When a satellite's wing unfolds, its root link turns 90 degrees from the body while the first panel turns 180 degrees from that link. A closed loop of 2 mm wire rope keeps them in step. On the panel it wraps a pulley of 16 mm pitch radius. You design the pulley at the body end, which does not turn.

It lies on a flat arm, centred on the root hinge's axis. The rope's plane is 4 mm above the arm. Two M4 screws, 10 mm either side of the axis, go down through it. The rope must not slip: nipples of 4 mm diameter are swaged on it where you want them. Both strands are drawn to 350 N at rest; in motion, one may pull 575 N more than the other. Level with the pulley, the bars that carry the hinge begin 70 mm from the axis. The hinge's feet begin 11 mm above the arm and come in to 50 mm from the axis; the end of its pin stands over the axis, 29 mm above the arm. It works once in vacuum, after a few tests on the ground. Two a year.

The panel turns twice as far as the link, so this pulley needs twice the pitch radius of the other: 32 mm. I turn it from aluminium bar, as the groove's diameter sets the ratio.

The disc is 8 mm thick, which puts the groove in its middle at the rope's height. The groove is 2.5 mm wide for 2 mm rope, and its floor is 62 mm across, so the rope's centre runs at 32 mm. The rims stand 2.5 mm beyond that and make 69 mm over all, well short of the hinge parts.

Friction alone can't be trusted to hold the timing. There are two radial bores of 4 mm, on opposite sides; the one that stays under the wrap takes a nipple.

575 N at 32 mm is 18.4 N m. Two fixings 20 mm apart take 920 N each from that. The strands' joint pull of 700 N adds up to 350 N, so one may take 1,270 N. The screws' 4.5 mm holes are plain, as they find their thread below.

The screws alone can't hold that. An M4 screw clamps with 3 to 4 kN, which holds 0.8 kN at most by friction, so on screws alone the pulley can turn until its holes bear on them: 0.25 mm at 10 mm, or 1.4 degrees, which puts the panel 2.9 degrees out of step. So two 4 mm steel dowel pins take the load, 10 mm either side of the axis and square to the screws. 1,270 N shears a pin with 100 MPa, and presses it on the aluminium with less than 50 MPa. I ask the arm's designer for the same two holes, reamed through pulley and arm together; the pins are set in them with adhesive.

CAD program (CadQuery, mm):

```python
"""Root pulley. Twice the size of the panel's: the first panel turns 180 degrees while the root link turns 90."""

import cadquery as cq

CLEAR = {2.5: 2.9, 3: 3.4, 4: 4.5, 5: 5.5, 6: 6.6, 8: 9, 10: 10.5}
PULLEY_R, PULLEY_T, PULLEY_RIM, PULLEY_BOLT, ROPE_D = 16, 8, 2.5, 10, 2
NIPPLE_D = 4
DOWEL_D = 4

PULLEY_BOLTS = [(-PULLEY_BOLT, 0), (PULLEY_BOLT, 0)]
PULLEY_DOWELS = [(0, -PULLEY_BOLT), (0, PULLEY_BOLT)]  # they take the rope's torque; reamed together with the arm
ROPE_GROOVE = 2.5


def nipple_seat(radius, depth=7):
    """A nipple swaged on the rope is staked into the seat that stays under the wrap."""
    rim = radius + PULLEY_RIM
    return (
        cq.Workplane("XY", origin=(0, 0, PULLEY_T / 2))
        .polyline([
            (0, rim),
            (NIPPLE_D / 2, rim),
            (NIPPLE_D / 2, rim - depth),
            (0, rim - depth - 0.3 * NIPPLE_D),
        ])
        .close()
        .revolve(360, (0, 0, 0), (0, 1, 0))
    )


radius = 2 * PULLEY_R

groove = (
    cq.Workplane("XY", origin=(0, 0, (PULLEY_T - ROPE_GROOVE) / 2))
    .circle(2 * radius)
    .circle(radius - ROPE_D / 2)
    .extrude(ROPE_GROOVE)
)
seat = nipple_seat(radius)

wheel = (
    cq.Workplane("XY")
    .circle(radius + PULLEY_RIM)
    .extrude(PULLEY_T)
    .faces("<Z or >Z")
    .edges()
    .chamfer(0.5)
    .cut(groove)
    .faces(">Z")
    .workplane(origin=(0, 0, PULLEY_T))
    .pushPoints(PULLEY_BOLTS)
    .hole(CLEAR[4])
    .faces(">Z")
    .workplane(origin=(0, 0, PULLEY_T))
    .pushPoints(PULLEY_DOWELS)
    .hole(DOWEL_D)
    .cut(seat)
    .cut(seat.mirror("XZ"))
)

result = wheel
```
